Where a 22 mm stainless push tube enters the foot of a pump cylinder, a ring has to hold it central, because the tube and the screw inside it form a long column under 28.6 kN (68.9 N/mm² × 415.5 mm²). The ring lies in a 34 mm bore on a ledge that is open to 30 mm, and the cylinder's foot, 24.6 mm inside and 33 mm outside, screws down on top of it; the cylinder's shoulder would meet the block if the foot came within 2.5 mm of the ledge. Nitrogen passes up and leaked water or solvent passes down beside the tube, to and from connections of 4 mm bore, and 400 rings are needed a year.

Guiding the tube closely and letting fluid past it are opposite demands, so the bore does the first and three flutes do the second. The bore is 22.1 mm, 0.05 mm clear of the tube all round. By estimate, still to be tested, the column buckles at 73 kN with this guide and at 34 kN without it.

Each flute is a 5 mm hole centred 10 mm from the axis, so it breaks into the bore. Together they leave about 15 mm² beside the tube, more than the 12.6 mm² of a 4 mm connection, and most of the bore still guides.

The ring is 3 mm thick. That stops the cylinder's shoulder 0.5 mm above the block, so the foot clamps the ring. CuSn12 bronze slides on stainless steel without seizing. Bore and outside, 33.95 mm, are turned in one chucking to keep them concentric, and the flutes are milled.

CAD program (build123d, mm):

```python
"""Stop ring."""

import math
from build123d import *

UP = (Align.CENTER, Align.CENTER, Align.MIN)
NOSE_D = 34
PILOT_PLAY = 0.05
STOP_RING = (NOSE_D - PILOT_PLAY, 22.1, 3)  # its bore guides the push tube, which steadies the screw against buckling
FLUTE_D, FLUTES = 5, [(10 * math.cos(math.radians(a)), 10 * math.sin(math.radians(a))) for a in (90, 210, 330)]  # pass purge gas and leakage


def holes(places, d, depth=None):
    with Locations(*places):
        Hole(d / 2, depth)


def make_ring(outside, inside, height):
    with BuildPart() as ring:
        Cylinder(outside / 2, height, align=UP)
        Hole(inside / 2)
    return ring.part


with BuildPart() as ring:
    add(make_ring(*STOP_RING))
    holes(FLUTES, FLUTE_D)

result = ring.part
```
